An air clamp's head is open on one side so that its locking linkage can be laid in. This piece closes it and carries half the load. Datum: arm pivot in the split plane y 0; x rearward, z up; mm.
- Body: split face at y 0, step at z -34. M4 threads at x 2.5 and 26.8, z -21.5; 4 mm dowel at x 26.8, z -28, standing out 4.
- Pivot pin 7 mm, reaching y 15; 12 mm collar with its back at y 8.6.
- Arm, 12 wide, centred on y 0, swinging up and back by 120 degrees.
- Rod end between the rollers, moving with them: 6 wide, 10.5 from front to rear, its foot 8.5 below their axis. A 3 mm screwdriver, slanting upward, must reach its rear notch, 3.2 high and centred 5.5 below that axis, through the head's back, to free the locked arm by hand.
- 11 mm roller and retainer, y 5.9 to 13, running z -22.6 to 16.3 at x 14.5; steel rail 1.6x7.8x43 behind it.
- Sliding cover: ears at radius 29.6, 14.2 wide overall.
- Jig faces x -2.5 and 31.5, z -9 to -34; M6 at y 10, z -14 and -29.
- Loads: pin 3.3 kN forward, roller 3.1 kN rearward.
- Room ends at y 20. Dust and water must drain. 1,200 a year.

Pin and roller pull this piece apart with over 3 kN each way, and only 2 mm of wall stands before the pin. That asks for 7075-T6, milled and anodised. The inside and the outline are cut in one set-up, so the pivot seat, roller groove and rail bed keep their places to each other.

The 7.02 mm pivot seat locates the cheek. The dowel hole is 4.03 mm, free enough to slip on, and only stops it turning. A gap of 0.1 mm over the body's step keeps that face from fighting the pin. The pivot seat is deeper than the pin needs, so the split faces close first.

The M4 heads sink into 7.6 mm counterbores, 4.5 mm deep, and stay inside the flank. The cheek has its own M6 threads and passes its load directly to the jig. An arch in the foot, its crown 1.5 mm above the step, drains the room round the rod.

CAD program (build123d, mm):

```python
"""Cheek. The far half of the head."""

from functools import cache
from math import degrees, radians, sqrt, tan
from build123d import *

WIDTH, DEPTH, BODY_H = 35, 40, 138.5
NOSE_X, TOP_Z = -5.5, 30.5  # front face and top of the head
REAR_X = NOSE_X + DEPTH  # also the radius of the head's back
AXIS_X = NOSE_X + DEPTH / 2  # cylinder axis
FOOT_Z = TOP_Z - BODY_H
BROW_R, EDGE = 7, 1  # front of the head, chamfer of the long edges
RECESS_TOP, RECESS_H, RECESS_DEEP = -9, 25, 3
RECESS_Z = RECESS_TOP - RECESS_H / 2
CROSS_W, CROSS_DEEP = 7, 0.2  # shallow crossed grooves between the front mounting holes
STEP_Z = RECESS_TOP - RECESS_H
SEAM = 0.3  # chamfer along the seams, and on the edges of fork and recess
STEP_GAP = 0.1  # under the cheek
DRAIN_R, DRAIN_H = 7, 1.5  # arch in the cheek's foot that drains the well
MOUNT_Y, MOUNT_PITCH, MOUNT_DROP, MOUNT_DEEP = 10, 15, 5, 7  # M6 on 20 x 15
MOUNT_ROWS = (RECESS_TOP - MOUNT_DROP, RECESS_TOP - MOUNT_DROP - MOUNT_PITCH)
REAR_POINT = 180  # the rear mounting holes have flat floors, which leave a wall behind the rails
CRANK_Z = 16
OVER_CENTRE = 0.3  # the roller pin passes the crank pin by this much, 0.2 to 0.4 with all tolerances
PIN_PLAY = 0.03
PIVOT_D, PIVOT_PIN_L = 7, 30  # it stands still in the head, with 2 mm of wall before it: 375 MPa there when holding 100 Nm
ROLLER_D = 11
LOCK_Z = CRANK_Z + OVER_CENTRE
FORK_W, SILL_Z, LEDGE_Z, HOOD_R = 12.4, -6, 12, 30.4  # slot, its front sill, its rear ledge and the inside of its rear wall
RAMP_X, RAMP_ANGLE = -3, 37  # floor that clears the open arm
WELL_X, WELL_REAR, WELL_Z, WELL_R = 8, 22.9, -33.5, 3.5  # well for the rod end
RELEASE_Z, RELEASE_H, RELEASE_W = 5.5, 6.5, 4  # hand release: through this rear window a 3 mm screwdriver levers the rod end down by its notch
TRACK_Y, TRACK_PLAY = 13.4, 0.1  # roller groove: its round end cradles and stops the roller
RAIL_T = 1.6
RAIL_L = 43
RAIL_SUNK = 0.7
RAIL_GLUE = 0.05
RAIL_PAST = 1.2  # the rail runs on past the locked roller; its bay leaves a wall of 0.8 to the cover's groove
TRACK_R, TRACK_Z = ROLLER_D / 2 + TRACK_PLAY, LOCK_Z - TRACK_PLAY
RAIL_X, RAIL_Z, RAIL_SLOT_W = AXIS_X + ROLLER_D / 2, LOCK_Z + RAIL_PAST - RAIL_L / 2, RAIL_T + RAIL_GLUE
WINDOW_D, WINDOW_Y = 13, 8.6  # seat of the thrust collar; it breaks through the front face
TIE_XS = (2.5, 26.8)
TIE_SEAT_Y = 13
TIE_HOLE_D, TIE_SINK_D = 4.5, 7.6
TIES = [(x, RECESS_Z) for x in TIE_XS]
SEAT_PLAY, SEAT_PILOT, SEAT_SPARE = 0.02, 6.8, 0.8  # the pivot pin is bonded on the floor of the body's seat; the cheek's is deeper
DOWEL_D = 4
DOWEL_DEEP = 4.4
DOWEL_PILOT = 3.8
DOWEL_X, DOWEL_Z = TIE_XS[1], RECESS_Z - 6.5  # the pivot pin locates the cheek, and the dowel clocks it
COVER_T = 1.21
COVER_R = 29.6
EAR_FROM = 10
EAR_TO = 36
GROOVE_W, GROOVE_Y = 1.6, 7.35
COVER_RANGE = (-2, 64)  # more than the arm moves it, so that it is never pinched at an end
COVER_LEAN = 8.5  # arm closed: degrees from upright back to where the cover's arc starts
EAR_NEST = degrees(sqrt(GROOVE_W**2 - COVER_T**2) / 2 / COVER_R)  # an ear reaches so far into the groove's round end
GROOVE_FROM = 90 - COVER_LEAN - EAR_FROM - COVER_RANGE[0] - EAR_NEST
GROOVE_TO = 90 - COVER_LEAN - EAR_TO - COVER_RANGE[1] + EAR_NEST
GROOVE_LEAD_TO = 90 - COVER_LEAN - EAR_TO + 2 * EAR_NEST  # the groove is chamfered where the ears go in
THREADS = {3: (0.5, 2.5), 4: (0.7, 3.3), 5: (0.8, 4.2), 6: (1, 5)}
POINT, LEAD, BREAK, CHIP_ROOM = 140, 0.3, 0.2, 0.6  # drill point, lead-in chamfer, broken edge, pilot hole under a reamer


def side(y):
    """The plane of the side outlines, at y."""
    return Plane.XZ.offset(-y)


def mouth(at, into):
    """The place of a hole that starts at this point and runs along into."""
    return Plane(origin=at, z_dir=-Vector(into)).location


def tap_drill_depth(size, deep):
    return deep + 1.6 * THREADS[size][0]


def turned(points):
    """The solid that a half section of (radius, z) points sweeps about z."""
    with BuildPart() as solid:
        with BuildSketch(Plane.XZ):
            Polygon(*points, align=None)
        revolve(axis=Axis.Z)
    return solid.part


def reamed(d, deep, pilot, point=POINT):
    """A blind reamed hole below z = 0, with the end of its pilot hole."""
    end = deep + CHIP_ROOM
    return turned([(0, 0), (d / 2 + LEAD, 0), (d / 2, -LEAD), (d / 2, -deep), (pilot / 2, -deep), (pilot / 2, -end), (0, -end - pilot / 2 * tan(radians(90 - point / 2)))])


def pivot_seat(spare=0.0):
    """Below the collar's seat, with a flat floor."""
    return reamed(PIVOT_D + SEAT_PLAY, PIVOT_PIN_L / 2 + spare - WINDOW_Y - CHIP_ROOM, SEAT_PILOT, point=180)


def tapped(size, deep, point=POINT):
    """A blind thread below z = 0, with its countersink and the end of its tap drill."""
    r, core, end = size / 2, THREADS[size][1] / 2, tap_drill_depth(size, deep)
    return turned([(0, 0), (r + BREAK, 0), (r, -BREAK), (r, -deep), (core, -deep), (core, -end), (0, -end - core * tan(radians(90 - point / 2)))])


def housing_outline():
    with BuildSketch() as outline:
        with BuildLine():
            crown = (sqrt(REAR_X**2 - TOP_Z**2), TOP_Z)
            Polyline((NOSE_X, TOP_Z - BROW_R), (NOSE_X, FOOT_Z), (REAR_X, FOOT_Z), (REAR_X, 0))
            RadiusArc((REAR_X, 0), crown, -REAR_X)
            Line(crown, (NOSE_X + BROW_R, TOP_Z))
            RadiusArc((NOSE_X + BROW_R, TOP_Z), (NOSE_X, TOP_Z - BROW_R), -BROW_R)
        make_face()
    return outline.sketch


def fork_outline(bottom):
    """The room for the toggle: open to the front and top, with a well that ends at bottom."""
    out = 10
    ramp_end = (WELL_X, SILL_Z - (WELL_X - RAMP_X) * tan(radians(RAMP_ANGLE)))
    hood_low, hood_high = (WELL_REAR, -sqrt(HOOD_R**2 - WELL_REAR**2)), (sqrt(HOOD_R**2 - LEDGE_Z**2), LEDGE_Z)
    with BuildSketch() as outline:
        with BuildLine():
            Polyline(hood_high, (REAR_X + out, LEDGE_Z), (REAR_X + out, TOP_Z + out), (NOSE_X - out, TOP_Z + out), (NOSE_X - out, SILL_Z),
                     (RAMP_X, SILL_Z), ramp_end, (WELL_X, bottom), (WELL_REAR, bottom), hood_low)
            RadiusArc(hood_low, hood_high, -HOOD_R)
        make_face()
        fillet(outline.vertices().group_by(Axis.Y)[0], WELL_R)
    return outline.sketch


def track_outline():
    low = RAIL_Z - RAIL_L / 2
    with BuildSketch() as outline:
        with Locations((AXIS_X, (TRACK_Z + low) / 2)):
            SlotCenterToCenter(TRACK_Z - low, 2 * TRACK_R, rotation=90)
    return outline.sketch


def rail_bay_outline():
    """It opens the roller groove toward the rail."""
    with BuildSketch() as outline:
        with Locations((AXIS_X, RAIL_Z)):
            RectangleRounded(RAIL_X + RAIL_T - AXIS_X, RAIL_L + RAIL_SLOT_W, RAIL_SLOT_W / 2, align=(Align.MIN, Align.CENTER))
    return outline.sketch


def rail_slot_outline():
    with BuildSketch() as outline:
        with Locations((RAIL_X + RAIL_T - RAIL_SLOT_W / 2, RAIL_Z)):
            SlotCenterToCenter(RAIL_L, RAIL_SLOT_W, rotation=90)
    return outline.sketch


def cover_groove_outline(end=GROOVE_TO, width=GROOVE_W):
    with BuildSketch() as outline:
        SlotArc(Edge.make_circle(COVER_R, start_angle=end, end_angle=GROOVE_FROM), width)
    return outline.sketch


def drain_outline():
    with BuildSketch() as outline:
        with Locations((AXIS_X, STEP_Z + DRAIN_H - DRAIN_R)):
            Circle(DRAIN_R)
    return outline.sketch


@cache
def housing():
    """Body and cheek as one, with what is alike in both halves of the head."""
    with BuildPart() as block:
        extrude(side(0) * housing_outline(), WIDTH / 2, both=True)
        flanks = block.faces().filter_by(Axis.Y)
        chamfer([e for f in flanks for e in f.edges() if e.center().Z > FOOT_Z + 1], EDGE)
        with Locations(*[(x, 0, RECESS_Z) for x in (NOSE_X, REAR_X)]):
            Box(2 * RECESS_DEEP, WIDTH, RECESS_H, mode=Mode.SUBTRACT)
        chamfer(block.edges().filter_by(Axis.Z).filter_by_position(Axis.X, NOSE_X + RECESS_DEEP, NOSE_X + RECESS_DEEP), SEAM)
        with Locations(*[Location((NOSE_X, 0, z), (0, 45, 0)) for z in (RECESS_TOP, STEP_Z)]):
            Box(SEAM * sqrt(2), WIDTH, SEAM * sqrt(2), mode=Mode.SUBTRACT)
        with Locations((NOSE_X + RECESS_DEEP, 0, RECESS_Z)):
            Box(2 * CROSS_DEEP, WIDTH, CROSS_W, mode=Mode.SUBTRACT)
            Box(2 * CROSS_DEEP, CROSS_W, RECESS_H, mode=Mode.SUBTRACT)
        for x, way, point in ((NOSE_X + RECESS_DEEP, 1, POINT), (REAR_X - RECESS_DEEP, -1, REAR_POINT)):
            with Locations(*[mouth((x, y, z), (way, 0, 0)) for y in (-MOUNT_Y, MOUNT_Y) for z in MOUNT_ROWS]):
                add(tapped(6, MOUNT_DEEP, point), mode=Mode.SUBTRACT)
        extrude(side(0) * fork_outline(WELL_Z), FORK_W / 2, both=True, mode=Mode.SUBTRACT)
        Cylinder(WINDOW_D / 2, 2 * WINDOW_Y, rotation=(90, 0, 0), mode=Mode.SUBTRACT)
        lips = [e for e in block.edges() if abs(abs(e.center().Y) - FORK_W / 2) < 0.01 and e.center().Z > WINDOW_D / 2 and e.center().X < AXIS_X]
        chamfer(lips, SEAM)
        extrude(side(0) * track_outline(), TRACK_Y, both=True, mode=Mode.SUBTRACT)
        extrude(side(0) * rail_bay_outline(), TRACK_Y, both=True, mode=Mode.SUBTRACT)
        extrude(side(0) * rail_slot_outline(), TRACK_Y + RAIL_SUNK, both=True, mode=Mode.SUBTRACT)
        extrude(side(0) * cover_groove_outline(), GROOVE_Y, both=True, mode=Mode.SUBTRACT)
        for way in (-1, 1):  # lead-ins for the roller and the cover's ear
            with Locations(mouth((AXIS_X, way * FORK_W / 2, TRACK_Z), (0, way, 0))):
                Cone(TRACK_R - LEAD, TRACK_R + LEAD, 2 * LEAD, align=(Align.CENTER, Align.CENTER, Align.MAX), mode=Mode.SUBTRACT)
            lead_in = Plane.XZ.offset(-way * FORK_W / 2) * cover_groove_outline(GROOVE_LEAD_TO, GROOVE_W + 2 * LEAD)
            extrude(lead_in, 2 * LEAD, dir=(0, way, 0), taper=45, mode=Mode.SUBTRACT)
        with Locations((REAR_X, 0, RELEASE_Z)):
            Box(2 * (REAR_X - WELL_REAR), RELEASE_W, RELEASE_H, mode=Mode.SUBTRACT)
    return block.part


with BuildPart() as cheek:
    add(housing())
    with Locations((AXIS_X, 0, STEP_Z + STEP_GAP)):
        Box(2 * DEPTH, WIDTH, BODY_H, align=(Align.CENTER, Align.MIN, Align.MIN), mode=Mode.INTERSECT)
    extrude(side(0) * fork_outline(STEP_Z - 2 * WELL_R), -FORK_W / 2, mode=Mode.SUBTRACT)
    split_face = cheek.faces().filter_by(Axis.Y).group_by(Axis.Y)[0]
    seam_xs = (NOSE_X, NOSE_X + RECESS_DEEP + CROSS_DEEP)
    chamfer([e for f in split_face for e in f.edges().filter_by(Axis.Z) if any(abs(e.center().X - x) < 0.01 for x in seam_xs)], SEAM)
    with Locations(*[mouth((x, WIDTH / 2, z), (0, -1, 0)) for x, z in TIES]):
        CounterBoreHole(TIE_HOLE_D / 2, TIE_SINK_D / 2, WIDTH / 2 - TIE_SEAT_Y)
    with Locations(mouth((0, WINDOW_Y, 0), (0, 1, 0))):
        add(pivot_seat(SEAT_SPARE), mode=Mode.SUBTRACT)
    with Locations(mouth((DOWEL_X, 0, DOWEL_Z), (0, 1, 0))):
        add(reamed(DOWEL_D + PIN_PLAY, DOWEL_DEEP, DOWEL_PILOT), mode=Mode.SUBTRACT)
    extrude(side(0) * drain_outline(), -WIDTH / 2, mode=Mode.SUBTRACT)

result = cheek.part
```
